A cover is needed for the encoder at the rear of a servo motor, and it also carries the encoder lead's outlet. Distances run rearward from the bracket's rear face, heights from the shaft axis. It is held by four M2.5 × 8 screws at (±18.4, ±18.4), over a 1.5 mm gasket that must be set to 1.2. Inside, the encoder is 41 mm across with scallops of 7.2 mm radius round those screws; its plug reaches 20.6, and a coil of wires 36 mm across reaches 26.4. The outlet block, 21 wide, sits on a flat at height 29 from 10.2 to 25.6. It needs a 7 mm window at 19.0 and two M2 threads at 21.7, 8 mm either side of centre. The motor may end at 45. IP55, up to 100 °C. One goes on each of 30,000 motors a year.

Thin walls, small feet and a deep hollow suit zinc die casting, and a zinc die lasts many years at this volume. The price is weight, so I keep the wall at 2.2 mm and the end at 3 mm.

The body is 50.8 mm across and ends 30 mm behind the bracket, which leaves 0.6 mm over the coil of wires. Four outside grooves let the screws reach ears on a 2.2 mm rim. Under each ear a foot 1.2 mm high lands on the bracket and sets the gasket.

The outlet's pedestal is 23.8 mm wide. Draft of 1° tilts its top by 0.5 mm over the length, so I cast it 0.8 mm high and mill it flat at 29 mm. Its roof is about 4 mm thick at the window, enough for the M2 threads to be cut straight into the zinc. They run through into the hollow, outside the block's gasket, so their screws go in with thread locker, which seals them.

CAD program (FreeCAD, mm):

```python
"""Encoder cap.

Z points to the rear from the cap's mouth, which lies 1.2 behind the bracket's rear face, and Y points up.
Names that end in _AT, and the block's "at", count from the motor's mounting face, 94.5 in front of the bracket's rear face.
"""

import FreeCAD as App
import Part
from FreeCAD import Vector
from math import acos, atan2, cos, degrees, hypot, radians, sin, sqrt, tan

CORE_DRAFT = 3
CLEARANCE_HOLE = {2: 2.4, 2.5: 2.9, 3: 3.4}
FLANGE_L = 11
HOUSING_AT, HOUSING_L = FLANGE_L, 80
BRACKET_AT = HOUSING_AT + HOUSING_L
BRACKET_T = 3.5
GASKET_SET = 1.2
BODY_L = 124.5
CAP_AT = BRACKET_AT + BRACKET_T + GASKET_SET
CAP_L = BODY_L - CAP_AT
CAP_D, CAP_DRAFT, CAP_EDGE_R = 50.8, 1, 0.6
CAP_WALL, CAP_END_T, CAP_CORE_DRAFT = 2.2, 3, 2
CAP_GROOVE_FROM_AXIS = 14.8
CAP_SCREW_XY = 18.4
CAP_SCREW_SPOTS = [(sx * CAP_SCREW_XY, sy * CAP_SCREW_XY) for sx in (1, -1) for sy in (1, -1)]
CAP_RIM_D, CAP_RIM_T, CAP_EAR_D, CAP_FOOT_D = 53.4, 2.2, 6, 5.4
PEDESTAL_W, PEDESTAL_TOP = 23.8, 29
PEDESTAL_ROOF = 3.3
CAP_WINDOW_D, CAP_WINDOW_AT = 7, 113.5
BLOCK_SCREW_X = 8
ENCODER_BLOCK = dict(at=104.7, seat=PEDESTAL_TOP, length=15.4, height=8.3, roof=1.2, nose_w=21, nose_l=5.6, back=1.3, screw=11.5, cable=5)
# Radius at the mouth of the rounds that the draft opens beside the pedestal
SHARP_R = 0.001


def round_outline(radius, half_w, top, corner, a, quarter):
    """A round with a pedestal up to top, as arcs (x, y, radius, start angle, end angle); straight lines join them.

    quarter holds the arcs about the first screw, which leave the round at 90 - a and return to it at a.
    """
    def turned(turns):
        arcs = []
        for x, y, r, start, end in quarter:
            for _ in range(turns):
                x, y = -y, x
            arcs.append((x, y, r, start + 90 * turns, end + 90 * turns))
        return arcs

    v = degrees(acos(half_w / radius))
    foot_y = sqrt(radius ** 2 - half_w ** 2)
    pedestal = [
        (0, 0, radius, a, v),
        (half_w, foot_y, 0, 180 + v, 180),
        (half_w - corner, top - corner, corner, 0, 90),
        (corner - half_w, top - corner, corner, 90, 180),
        (-half_w, foot_y, 0, 0, -v),
        (0, 0, radius, 180 - v, 180 - a),
    ]
    return (turned(0) + pedestal
            + turned(1) + [(0, 0, radius, 90 + a, 270 - a)]
            + turned(2) + [(0, 0, radius, 180 + a, 360 - a)]
            + turned(3) + [(0, 0, radius, 270 + a, 450 - a)])


def cap_outline(wall, top, corner):
    """The cap's section at its mouth, inset by a wall: a round with four screw grooves and a pedestal up to top."""
    radius = CAP_D / 2 - wall
    near = CAP_GROOVE_FROM_AXIS - wall - corner
    far = sqrt((radius - corner) ** 2 - near ** 2)
    a = degrees(atan2(far, near))
    groove = [
        (far, near, corner, 90 - a, 90),
        (CAP_SCREW_XY, CAP_SCREW_XY, CAP_SCREW_XY - CAP_GROOVE_FROM_AXIS + wall, 270, 180),
        (near, far, corner, 0, a),
    ]
    return round_outline(radius, PEDESTAL_W / 2 - wall, top, corner, a, groove)


def cap_rim_outline(top):
    radius, ear_r, r = CAP_RIM_D / 2, CAP_EAR_D / 2, 1.4
    reach = hypot(CAP_SCREW_XY, CAP_SCREW_XY)
    a = 45 + degrees(acos((reach ** 2 + (radius + r) ** 2 - (ear_r + r) ** 2) / (2 * reach * (radius + r))))
    near, far = (radius + r) * cos(radians(a)), (radius + r) * sin(radians(a))
    e = degrees(atan2(CAP_SCREW_XY - near, CAP_SCREW_XY - far))
    ear = [
        (far, near, r, 270 - a, e),
        (CAP_SCREW_XY, CAP_SCREW_XY, ear_r, e - 180, 270 - e),
        (near, far, r, 90 - e, a - 180),
    ]
    return round_outline(radius, PEDESTAL_W / 2, top, r, a, ear)


def section(outline, inset, z):
    """The outline as a wire at height z, moved inwards by inset."""
    arcs = []
    for x, y, r, start, end in outline:
        r = r - inset if end > start else r + inset
        arcs.append([Vector(x + r * cos(radians(t)), y + r * sin(radians(t)), z)
                     for t in (start, (start + end) / 2, end)])
    edges = []
    for i, points in enumerate(arcs):
        edges.append(Part.Arc(*points).toShape())
        following = arcs[(i + 1) % len(arcs)][0]
        if points[2].distanceToPoint(following) > 1e-6:
            edges.append(Part.LineSegment(points[2], following).toShape())
    return Part.Wire(edges)


def drafted(outline, length, draft):
    return Part.makeLoft([
        section(outline, SHARP_R, 0),
        section(outline, SHARP_R + length * tan(radians(draft)), length),
    ], True, True)


def fillet_end(shape, z, radius):
    return shape.makeFillet(radius, [e for e in shape.Edges if abs(e.CenterOfMass.z - z) < 0.01])


def cap_room():
    length = CAP_L - CAP_END_T
    room = drafted(cap_outline(CAP_WALL, PEDESTAL_TOP - PEDESTAL_ROOF, 1.6), length, CAP_CORE_DRAFT)
    return fillet_end(room, length, 0.5)


def cap_casting():
    """The cap with the stock on its pedestal, before any hole."""
    body = drafted(cap_outline(0, PEDESTAL_TOP + 0.8, 1.4), CAP_L, CAP_DRAFT)
    body = fillet_end(body, CAP_L, CAP_EDGE_R)
    # The rim ends inside the pedestal, whose sides it shares
    rim = drafted(cap_rim_outline(PEDESTAL_TOP - 1), CAP_RIM_T, CAP_DRAFT)
    casting = body.fuse(rim).removeSplitter()
    casting = casting.cut(cap_room())
    feet = [Part.makeCone(CAP_FOOT_D / 2 - GASKET_SET * tan(radians(CORE_DRAFT)), CAP_FOOT_D / 2, GASKET_SET,
                          Vector(x, y, -GASKET_SET)) for x, y in CAP_SCREW_SPOTS]
    return casting.multiFuse(feet)


cap = cap_casting()
cap = cap.cut(Part.makeBox(60, 5, CAP_L + 10, Vector(-30, PEDESTAL_TOP, -5)))
for x, y in CAP_SCREW_SPOTS:
    cap = cap.cut(Part.makeCylinder(CLEARANCE_HOLE[2.5] / 2, CAP_L + 2, Vector(x, y, -GASKET_SET - 1)))

# Window for the encoder leads, and the threads for their block
down = Vector(0, -1, 0)
cap = cap.cut(Part.makeCylinder(CAP_WINDOW_D / 2, 2 * PEDESTAL_ROOF,
                                Vector(0, PEDESTAL_TOP, CAP_WINDOW_AT - CAP_AT), down))
for side in (1, -1):
    spot = Vector(side * BLOCK_SCREW_X, PEDESTAL_TOP, ENCODER_BLOCK["at"] + ENCODER_BLOCK["screw"] - CAP_AT)
    cap = cap.cut(Part.makeCylinder(2 / 2, 2 * PEDESTAL_ROOF, spot, down))

result = cap
Part.show(result)
```
